A dry scroll pump has a 0.2 mm gap between the edge of its fixed spiral wall and the moving plate opposite. A loose strip in that edge must close the gap without oil.

- Groove: 2 mm wide and 3.3 mm deep. Its middle line is a chain of 19 quarter circles, with radii from 5 to 95 mm in steps of 5, about the corners of a 5 mm square; 1,492 mm in all.
- Every half turn, two bumps narrow the groove to 1.8 mm.
- A foam strip, 1.7 mm wide and 2 mm thick when free, lies under the seal and should be squeezed by about a quarter.
- The plate is hard-anodised aluminium and circles at 6 mm radius, 1,800 rpm: 2π × 0.006 × 30 = 1.1 m/s.
- Vacuum, water vapour, 5 °C to about 70 °C.
- The strip wears and is replaced by hand every two years.
- New pumps need 4,000 a year.

Rubbing dry at 1.1 m/s calls for PTFE, in a filled grade that wears slowly. The strip is laser cut from 2 mm sheet in its finished spiral. It therefore lies in the groove without being bent, and the sheet sets its thickness.

That 2 mm follows from the depth. Groove and gap together give 3.3 + 0.2 = 3.5 mm, which leaves 1.5 mm for the foam, a quarter less than its free 2 mm. As the strip wears, the foam can follow it by up to 0.5 mm. With at least 1.3 mm of its thickness still in the groove, the strip cannot tip out.

At 1.9 mm wide it floats freely in the 2 mm groove, yet the 1.8 mm bumps grip it and it stays in place during assembly.

It stops about 24 mm short of the groove's outer end. PTFE grows far more than aluminium: from 5 to 70 °C, roughly 1,470 × 0.00012 × 65 = 11 mm. A strip as long as its groove would have no room for that.

The part in FreeCAD (millimetres):

```python
"""Fixed tip seal."""

import math

import FreeCAD as App
import Part
from FreeCAD import Vector

THROW = 6
WRAP_T = 4
QUARTERS = 16
FIRST_R = 10
SHIFT = Vector(-5, -3, 0)
PITCH = 2 * (WRAP_T + THROW)
SEAL_T = 2
SEAL_W = 1.9


def polar(r, angle, centre):
    return centre + Vector(r * math.cos(math.radians(angle)), r * math.sin(math.radians(angle)), 0)


def quarter(k):
    """Centre, radius and start angle of the k-th quarter circle of the wrap, the moving plate's own spiral wall. Seen from +Z it unwinds clockwise. The seal's groove runs half a pitch inside it."""
    return polar(PITCH / 8 * math.sqrt(2), 225 - 90 * k, SHIFT), FIRST_R + k * PITCH / 4, -90 * k


def spiral(s, offset=0):
    """The point s quarters along the wrap's middle line, offset outward."""
    centre, r, start = quarter(int(s))
    return polar(r + offset, start - 90 * (s - int(s)), centre)


def spiral_line(start, end, offset):
    marks = [start, *range(int(start) + 1, math.ceil(end)), end]
    return [Part.Arc(*[spiral(s, offset) for s in (a, (a + b) / 2, b)]).toShape() for a, b in zip(marks, marks[1:])]


def band(start, end, half, offset=0):
    """A strip with round ends along the spiral."""
    inner, outer = [spiral_line(start, end, offset + side) for side in (-half, half)]
    start_cap, end_cap = [
        Part.Arc(spiral(s, offset - half), polar(half, -90 * s - turn, spiral(s, offset)), spiral(s, offset + half)).toShape()
        for s, turn in ((start, -90), (end, 90))
    ]
    return Part.Face(Part.Wire([*inner, end_cap, *reversed(outer), start_cap]))


FIXED_GROOVE = (1, QUARTERS + 4)
SEAL_SHORT = 0.16

groove = FIXED_GROOVE
width = SEAL_W
thickness = SEAL_T
offset = -PITCH / 2

result = band(groove[0], groove[1] - SEAL_SHORT, width / 2, offset).extrude(Vector(0, 0, thickness))
Part.show(result)
```
